The top half of a flooded nose streamlines a 150 mm hull at 1.5 m/s. Distances run forward from the hull joint; the nose may reach 600 mm. It sits over a 131.8 mm spigot, 18 mm long, with M4 holes at 9 mm, placed 6.5, 45, 90, 135 and 173.5 degrees round from the level split. The lower half meets it at axis height with a tongue 10 mm high, 4.1 to 9 mm under the skin. Two thruster cartridges, 66 mm across, 108 mm long and bored 60 mm, lie between the halves: one upright at 129 mm, one crosswise at 199 mm. Cables pass them 46 mm either side of the axis. A 55 mm modem at 315 mm and a 29 mm pinger at 256 mm stand through the crown. Buoyancy foam fills the room beside the modem from 272 to 343 mm, and the nose from 366 to 500 mm, where a groove under the crown leads the tip's air back to 449 mm. Trapped air must escape at launch. Ten are made a year, for salt water.

Being flooded, the shell holds shape and parts, not pressure. ABS weighs almost nothing in water, and at ten a year it is milled from a block, without a mould.

Three tangent arcs of 380, 130 and 40 mm radius close the nose at 550 mm. The wall is 9 mm, so that a 4 mm skirt can cover the lower half's tongue. Eighteen countersunk M3 screws go through that skirt into the tongue, and five M4 screws hold the joint.

From 89 to 256 mm the shell stays solid. This block is bored 66.2 mm for both cartridges, and channels 16 mm wide let the cables by. The thruster mouths are 60 mm, flush with the cartridge bores. The modem and pinger openings have 0.5 mm of play all round.

The block and a 12 mm rib divide the inside into three bays. Each has its own 3 mm vent high in the shell. The front one, at 449 mm, meets the foam's groove on the crown. The rear one, at 50 mm, is on the crown too: 20 degrees to starboard, it would leave a pocket of air 3.5 mm deep, about 6.5 ml, under the roof. The middle one does lie 20 degrees to starboard, well clear of the modem's opening, for that bay also clears through the gaps round modem and pinger.

The model, in build123d:

```python
"""Nose upper shell."""

import math
from collections import namedtuple
from build123d import *

CLEAR = {2.5: 2.9, 3: 3.4, 4: 4.5, 5: 5.5, 10: 10.2}  # clearance holes
FLAT_HEAD = 2.24  # ISO 10642 head, in diameters
SINK = 0.15  # countersunk heads lie this far under the skin
R = 75
NOSE_L = 550
RING_AT = 9  # ring screws, either side of a joint
SEAM_SPREAD = 6.5  # degrees from the seam to the ring screw on either side of it
SHELL_RING = [half + a for half in (0, 180) for a in (SEAM_SPREAD, 45, 90, 135, 180 - SEAM_SPREAD)]
Fairing = namedtuple("Fairing", "straight arcs lateral vertical bays screws drains vents vent_angle tongue_turn neck")
WALL, BAY_CORNER = 9, 10.5
TUNNEL_D, STAGGER, BLOCK_END = 60, 70, 40
LINER_D, LINER_L, LINER_PLAY = 66, 108, 0.2
CHANNEL_W, CHANNEL_H, CHANNEL_OVER = 16, 42, 8  # cable ways past the tunnels
CHANNEL_Y = LINER_L / 2 + LINER_PLAY - CHANNEL_W / 2
KEYWAY_W, KEYWAY_L, KEYWAY_H = 5, 44, (48, 22)  # on one side only, so that a thruster seats only the right way round
SKIRT, TONGUE_PLAY, TONGUE_H, TONGUE_FROM, TONGUE_GAP = 4, 0.1, 10, 24, 37
SEAM_GROOVE_W, SEAM_GROOVE_H = 8, 10.4
SEAM_SCREW_Z = 5
VENT_D, CROWN_VENTS, DRAIN_D = 3, (50, 449), 6  # the rear and front bays let their air out on the crown
VENT_LEAN = 20  # the middle bay lets its air out this many degrees to starboard of the crown
HAND_HOLE_U, HAND_HOLE_L, HAND_HOLE_W = 115, 100, 70  # in the tail's keel, round the charging plug
KEEL_L = 68
KEEL_W = 64
KEEL_CORNER = 11
KEEL_FLOOR = -50
KEEL_SCREWS = [(-22, 0), (22, 0)]
BOW_LATERAL = 199
BOW_VERTICAL = BOW_LATERAL - STAGGER
MODEM_U = 315
MODEM_D = 55
PINGER_U = 256
PINGER_D = 29
ALTIMETER_U = 279
ALTIMETER_D = 40
WINDOW_PLAY = 1
RIB_U, RIB_T = 354, 12
NECK_D, NECK_L, NECK_SCREW, NECK_SEAT = 32, 29, 17, 25.5  # seat of the stern tube
NOSE_ARCS = [(380, 16), (130, 28)]  # radius and turn, from the full diameter toward the tip
TAIL_ARCS = [(600, 12), (200, 27)]
TAIL_STRAIGHT = 365


def sin(degrees):
    return math.sin(math.radians(degrees))


def cos(degrees):
    return math.cos(math.radians(degrees))


def chain(start, arcs):
    """Tangent arcs that leave the full diameter at start: centre u, centre r, radius, first and last slope."""
    u, r, slope, out = start, R, 0, []
    for radius, turn in arcs:
        cu, cr = u - radius * sin(slope), r - radius * cos(slope)
        out.append((cu, cr, radius, slope, slope + turn))
        slope += turn
        u, r = cu + radius * sin(slope), cr + radius * cos(slope)
    return out


def on_arc(arc, slope, inset=0):
    return arc[0] + (arc[2] - inset) * sin(slope), arc[1] + (arc[2] - inset) * cos(slope)


def arc_end(arc, inset=0):
    return on_arc(arc, arc[4], inset)


SHOULDER = chain(0, NOSE_ARCS)[-1]
TIP_ARC = (arc_end(SHOULDER)[1] / cos(SHOULDER[4]), 90 - SHOULDER[4])  # closes the nose on the axis
NOSE_STRAIGHT = NOSE_L - arc_end(chain(0, [*NOSE_ARCS, TIP_ARC])[-1])[0]
TAIL_L, TAIL_END_R = arc_end(chain(TAIL_STRAIGHT, TAIL_ARCS)[-1])
OPEN = -30  # a bay that runs out through the joint
NOSE = Fairing(NOSE_STRAIGHT, chain(NOSE_STRAIGHT, [*NOSE_ARCS, TIP_ARC]), BOW_LATERAL, BOW_VERTICAL,
               bays=[(OPEN, BOW_VERTICAL - BLOCK_END), (PINGER_U, RIB_U), (RIB_U + RIB_T, NOSE_L)],
               screws=[*range(35, 156, 60), *range(244, 485, 60), 531], drains=[60, 330, 500],
               vents=[347], vent_angle=90 - VENT_LEAN, tongue_turn=90, neck=False)
DECK_FROM, DECK_TO, DECK_W, DECK_T, DECK_CORNER = 238, RIB_U + RIB_T, 60, 6, 6
DECK_SCREWS = [(u, y) for u in (DECK_FROM + 8, RIB_U + RIB_T / 2) for y in (-22, 22)]
INSERT_HOLE = 9
FLANGE_TO = -5
LEAD_OUT = 5
LEAD_Z = FLANGE_TO + LEAD_OUT / 2


def frame(origin, x_dir, z_dir):
    return Location(Plane(origin=origin, x_dir=x_dir, z_dir=z_dir))


def radial(z, angle, r):
    """On a cylinder about Z: z outward, x along the cylinder."""
    return frame((r * cos(angle), r * sin(angle), z), (0, 0, 1), (cos(angle), sin(angle), 0))


FLIP = Rot(180, 0, 0)
CAP_IN_SHELL = frame((0, 0, 0), (0, -1, 0), (-1, 0, 0))  # z into the hull, y up


def ring_holes(side):
    """Ring screws of the upper (1) or lower (-1) shell."""
    return [CAP_IN_SHELL * radial(-RING_AT, a, R) for a in SHELL_RING if side * sin(a) > 0]


def skin(f, u):
    """Radius and slope of a fairing at u."""
    for arc in f.arcs:
        if f.straight < u <= arc_end(arc)[0]:
            slope = math.degrees(math.asin((u - arc[0]) / arc[2]))
            return on_arc(arc, slope)[1], slope
    return R, 0


def seam_holes(f):
    """Seam screws, square to the skin."""
    holes = []
    for u in f.screws:
        r, slope = skin(f, u)
        for side in (-1, 1):
            out = Vector(0, side * math.sqrt(r * r - SEAM_SCREW_Z**2), SEAM_SCREW_Z)
            holes.append(Location(Plane(origin=out + Vector(u, 0, 0), z_dir=out / r * cos(slope) + Vector(sin(slope), 0, 0))))
    return holes


def vent_holes(f):
    return [CAP_IN_SHELL * radial(-u, f.vent_angle, skin(f, u)[0]) for u in f.vents]


def keyways(f):
    """The two ends and the depth of the keyway of the lateral and of the vertical thruster."""
    return [((f.lateral, LEAD_Z), (f.lateral, -KEYWAY_L), KEYWAY_H[0]), ((f.vertical, 0), (f.vertical, KEYWAY_L), KEYWAY_H[1])]


def keel(f):
    """The floor of a ballast pocket, z toward the water."""
    return Pos(f.lateral, 0, KEEL_FLOOR) * FLIP


UP = (Align.CENTER, Align.CENTER, Align.MIN)
DOWN = (Align.CENTER, Align.CENTER, Align.MAX)
CUT = Mode.SUBTRACT


def section(*points):
    """A half section through (radius, z) points, to revolve about Z."""
    with BuildSketch(Plane.XZ) as sketch:
        Polygon(*points, align=None)
    return sketch.sketch


def countersink_d(d):
    return FLAT_HEAD * d + 2 * SINK


def countersunk(d, depth):
    """The room of a hole for an ISO 10642 screw, from z = 0 down."""
    rim, r = countersink_d(d) / 2, CLEAR[d] / 2
    with BuildPart() as hole:
        revolve(section((0, 0.5), (0, -depth), (r, -depth), (r, r - rim), (rim + 0.5, 0.5)), Axis.Z)
    return hole.part


def meridian(f, inset, start, turn=90):
    """The fairing's line, inset under the skin, from u = start until its slope reaches turn."""
    with BuildLine() as line:
        Line((start, R - inset), (f.straight, R - inset))
        for arc in (a for a in f.arcs if a[3] < turn):
            RadiusArc(on_arc(arc, arc[3], inset), on_arc(arc, min(arc[4], turn), inset), arc[2] - inset)
    return line.wire()


def plan(f, inset=0, start=0):
    """Half of the fairing's plan, closed along the axis."""
    u, r = arc_end(f.arcs[-1], inset)
    with BuildSketch() as sketch:
        with BuildLine():
            add(meridian(f, inset, start))
            Polyline(*([(u, r)] if f.neck else []), (u, 0), (start, 0), (start, R - inset))
        make_face()
    return sketch.sketch


def room(f, first, last, inset=WALL, corner=BAY_CORNER):
    """The half section of the inside between two stations, with round corners."""
    with BuildSketch() as sketch:
        add(plan(f, inset, OPEN))
        with Locations((first, 0)):
            Rectangle(last - first, R, align=Align.MIN, mode=Mode.INTERSECT)
        corners = [v for v in sketch.vertices() if v.Y > 1 and v.X > 0 and min(abs(v.X - first), abs(v.X - last)) < 1e-4]
        if corner:
            fillet(corners, corner)
    return sketch.sketch


def bays(f):
    with BuildSketch() as sketch:
        for first, last in f.bays:
            add(room(f, first, last))
        if f.neck:
            with Locations((TAIL_L - NECK_L - 1, 0)):
                Rectangle(2 * NECK_L, NECK_D / 2, align=Align.MIN)
    return sketch.sketch


def seam_band(f, inset, width):
    """Strips that follow the seam on both sides and stop short of the lateral tunnel."""
    middle = inset + width / 2
    outer = meridian(f, middle, f.lateral + TONGUE_GAP, f.tongue_turn)
    with BuildSketch() as sketch:
        with Locations(((TONGUE_FROM + f.lateral - TONGUE_GAP) / 2, R - middle)):
            SlotCenterToCenter(f.lateral - TONGUE_GAP - TONGUE_FROM, width)
        if f.neck:
            SlotArc(outer, width)
        mirror(about=Plane.XZ)
        if not f.neck:
            SlotArc(Wire([*outer.edges(), *outer.mirror(Plane.XZ).edges()]), width)
    return sketch.sketch


def tongue(f):
    return seam_band(f, SKIRT + TONGUE_PLAY, WALL - SKIRT - TONGUE_PLAY)


def seam_groove(f):
    return seam_band(f, SKIRT, SEAM_GROOVE_W)


def channels(f):
    first, last = f.bays[0][1] - CHANNEL_OVER, f.bays[1][0] + CHANNEL_OVER
    with BuildSketch() as sketch:
        with Locations(*[((first + last) / 2, y) for y in (-CHANNEL_Y, CHANNEL_Y)]):
            SlotCenterToCenter(last - first, CHANNEL_W)
    return sketch.sketch


def deck_recess():
    with BuildSketch() as sketch:
        with Locations((DECK_FROM - LINER_PLAY, 0)):
            RectangleRounded(DECK_TO - DECK_FROM + 2 * DECK_CORNER, DECK_W + 2 * LINER_PLAY, DECK_CORNER, align=(Align.MIN, Align.CENTER))
    return sketch.sketch


def hand_hole():
    with BuildSketch() as sketch:
        with Locations((HAND_HOLE_U, 0)):
            SlotOverall(HAND_HOLE_L, HAND_HOLE_W)
    return sketch.sketch


def keel_outline(play=0):
    with BuildSketch() as sketch:
        RectangleRounded(KEEL_L - play, KEEL_W - play, KEEL_CORNER - play / 2)
    return sketch.sketch


def windows(f, side):
    """Upright openings of a shell: u and diameter."""
    if f.neck:
        return [(f.vertical, TUNNEL_D)]
    sensors = [(MODEM_U, MODEM_D), (PINGER_U, PINGER_D)] if side > 0 else [(ALTIMETER_U, ALTIMETER_D)]
    return [(f.vertical, TUNNEL_D), *((u, d + WINDOW_PLAY) for u, d in sensors)]


f = NOSE
side = 1

outward = UP if side > 0 else DOWN
with BuildPart() as half:
    revolve(plan(f), Axis((0, 0, 0), (side, 0, 0)), 180)
    revolve(bays(f), Axis.X, mode=CUT)
    with Locations((f.lateral, 0, 0)):
        Cylinder(TUNNEL_D / 2, 3 * R, rotation=(90, 0, 0), mode=CUT)
        Cylinder((LINER_D + LINER_PLAY) / 2, 2 * CHANNEL_Y, rotation=(90, 0, 0), mode=CUT)
    extrude(channels(f), CHANNEL_H, dir=(0, 0, side), mode=CUT)
    for u, d in windows(f, side):
        with Locations((u, 0, 0)):
            Cylinder(d / 2, 3 * R, rotation=(0, 0, 90), mode=CUT)
    with Locations((f.vertical, 0, 0)):
        Cylinder((LINER_D + LINER_PLAY) / 2, LINER_L + 2 * LINER_PLAY, mode=CUT)
    with Locations(*ring_holes(side)):
        add(countersunk(4, WALL + 2), mode=CUT)
    if side > 0:
        extrude(seam_groove(f), SEAM_GROOVE_H, dir=(0, 0, 1), mode=CUT)
        with Locations(*seam_holes(f)):
            add(countersunk(3, SKIRT + 2), mode=CUT)
        with Locations(*vent_holes(f)):
            Cylinder(VENT_D / 2, 2 * (WALL + 3), mode=CUT)
    else:
        extrude(tongue(f), TONGUE_H, dir=(0, 0, 1))
        with Locations(*[at * Pos(0, 0, -SKIRT / 2) for at in seam_holes(f)]):
            Cylinder(2, WALL, align=DOWN, mode=CUT)  # for heat-set inserts M3
        for first, last, depth in keyways(f):
            with BuildSketch():
                SlotArc(Edge.make_line(first, last), KEYWAY_W)
            extrude(amount=-depth, mode=CUT)
        extrude(keel(f) * keel_outline(), R, dir=(0, 0, -1), mode=CUT)
        with Locations(*[keel(f) * Pos(*at) for at in KEEL_SCREWS]):
            Cylinder(2.5, INSERT_HOLE, align=DOWN, mode=CUT)  # for heat-set inserts M4
        with Locations(*[(u, 0, 0) for u in f.drains]):
            Cylinder(DRAIN_D / 2, 2 * R, align=DOWN, mode=CUT)
    if f.neck:
        with Locations((TAIL_L - NECK_SCREW, 0, 0)):
            Cylinder(CLEAR[4] / 2, R, align=outward, mode=CUT)
            with Locations((0, 0, side * NECK_SEAT)):
                Cylinder(4, R, align=outward, mode=CUT)
        if side < 0:
            extrude(hand_hole(), R, dir=(0, 0, -1), mode=CUT)
    elif side > 0:
        with Locations(*[(u, 0, 0) for u in CROWN_VENTS]):
            Cylinder(VENT_D / 2, 2 * R, align=UP, mode=CUT)
    else:
        extrude(deck_recess(), DECK_T, dir=(0, 0, -1), mode=CUT)
        with Locations(*[(u, y, -DECK_T) for u, y in DECK_SCREWS]):
            Cylinder(2.5, INSERT_HOLE, align=DOWN, mode=CUT)  # for heat-set inserts M4

result = half.part
```
